Inside the sealed chassis of a robotic mower, two battery packs lie side by side on a flat floor, and this part keeps them from sliding when the mower bumps, tilts or is carried nose down, which puts up to 12 N on each. The packs measure 56 x 140 x 62 mm, long sides together with 3 mm between them; measured from their common centre, four bosses of 12 mm rise from the floor at x ±72, y ±62, and carry a lid 66.5 mm above it, whose 3 mm foam pads should be squeezed by a third. It is dry there, and 20,000 are needed a year.

The lid holds the packs down, so the tray only has to locate them sideways. An open box does that, moulded in PP, which is cheap and tough enough for 12 N.

- **Floor:** 2.5 mm. With the 62 mm pack this leaves 2 mm under the lid, which squeezes the 3 mm pads by a third.
- **Walls:** 22 mm high and 2.6 mm thick at the floor, thinning upward with the draft. They start 0.3 mm clear of the packs and open outward, so the packs drop in.
- **Middle rib:** 20 mm high and 2 mm thick at its top, it stands in the gap and stops one pack leaning on the other.
- **Fixing:** four forks, each a 12.4 mm bore open to the side, take the bosses between them. They locate the tray without screws of its own.

The part in build123d (millimetres):

```python
"""Battery tray. Its four forks take the bosses of the chassis between them.

The packs' common centre lies at x = 0, y = 20, and the chassis floor under the tray at z = 86.
"""

import math
from build123d import *

DRAFT = 1
TUB_WALL = 4
RIB = 1.8
BAY_Z = 82
PACK, PACK_Y, PACK_X, PACK_SCREWS = (56, 140, 62), 20, 29.5, [(72, -42), (72, 82)]
PACK_Z = BAY_Z + TUB_WALL + 2.5
CUT = Mode.SUBTRACT


def pair(places):
    """Each place and its mirror image."""
    return [(side * p[0], *p[1:]) for p in places for side in (1, -1)]


def rect(x0, x1, y0, y1):
    return [(x0, y0), (x1, y0), (x1, y1), (x0, y1)]


def outline(points, radius=0, grow=0, plane=Plane.XY):
    """A sketch of straights and corner radii, grown outward by grow. A point's third number is its own radius."""
    area = sum(a[0] * b[1] - a[1] * b[0] for a, b in zip(points, [*points[1:], points[0]]))
    points, ends = list(points if area > 0 else reversed(points)), []
    for before, point, after in zip([points[-1], *points], points, [*points[1:], points[0]]):
        here = Vector(point[:2])
        come, go = (here - Vector(before[:2])).normalized(), (Vector(after[:2]) - here).normalized()
        turn = math.atan2(come.cross(go).Z, come.dot(go))
        out = Vector(come.Y + go.Y, -come.X - go.X).normalized()
        here += out * grow / math.cos(turn / 2)
        r = point[2] if len(point) > 2 else radius
        if r and abs(turn) > 1e-3:
            r = max(r + grow * math.copysign(1, turn), 0.3)
            reach = r * math.tan(abs(turn) / 2)
            ends.append((here - come * reach, here - out * math.copysign(r / math.cos(turn / 2) - r, turn), here + go * reach))
        else:
            ends.append((here,))
    with BuildSketch() as sketch:
        with BuildLine():
            for corner, following in zip(ends, [*ends[1:], ends[0]]):
                if len(corner) == 3:
                    ThreePointArc(*corner)
                Line(corner[-1], following[0])
        make_face()
    return plane * sketch.face()


def drafted(points, start, end, radius=0, grow=0, draft=DRAFT, plane=Plane.XY):
    """An outline extruded from level start to level end, narrowing on its way by the draft."""
    first = outline(points, radius, grow, plane.offset(start))
    if not draft:
        return Solid.extrude(first, plane.z_dir * (end - start))
    last = outline(points, radius, grow - abs(end - start) * math.tan(math.radians(draft)), plane.offset(end))
    return Solid.make_loft([first.outer_wire(), last.outer_wire()], ruled=True)


def peg(x, y, root, tip, d, draft=DRAFT, plane=Plane.XY):
    """A round post from root to tip, d across at its tip."""
    long = abs(tip - root)
    base = Plane(plane.from_local_coords((x, y, root)), plane.x_dir, plane.z_dir * math.copysign(1, tip - root))
    if not draft:
        return Solid.make_cylinder(d / 2, long, base)
    return Solid.make_cone(d / 2 + long * math.tan(math.radians(draft)), d / 2, long, base)


def hole(x, y, start, end, d, plane=Plane.XY):
    return peg(x, y, start, end, d, 0, plane)


def rib(a, b, root, tip, thick=RIB, draft=0.5):
    """A rib from a to b in plan, thick at its tip."""
    along = (Vector(b) - Vector(a)).normalized()
    across = Vector(-along.Y, along.X) * thick / 2
    corners = [tuple(p)[:2] for p in (Vector(a) - across, Vector(b) - across, Vector(b) + across, Vector(a) + across)]
    return drafted(corners, tip, root, draft=-draft)


def pack_plan():
    return rect(-PACK_X - PACK[0] / 2, PACK_X + PACK[0] / 2, PACK_Y - PACK[1] / 2, PACK_Y + PACK[1] / 2)


base = PACK_Z - 2.5
with BuildPart() as tray:
    add(drafted(pack_plan(), base, PACK_Z + 22, 0.7, 2.9, 0.6))
    for x, y in pair(PACK_SCREWS):
        extrude(outline(rect(*sorted((x * 0.8, x + math.copysign(4, x))), y - 10, y + 10), plane=Plane.XY.offset(base)), 2.5)
        add(hole(x, y, base, PACK_Z, 12.4), mode=CUT)
    add(drafted(pack_plan(), PACK_Z, PACK_Z + 23, 0.7, 0.3, -0.6), mode=CUT)
    add(rib((0, PACK_Y - PACK[1] / 2 - 1), (0, PACK_Y + PACK[1] / 2 + 1), PACK_Z - 1, PACK_Z + 20, 2))

result = tray.part
```
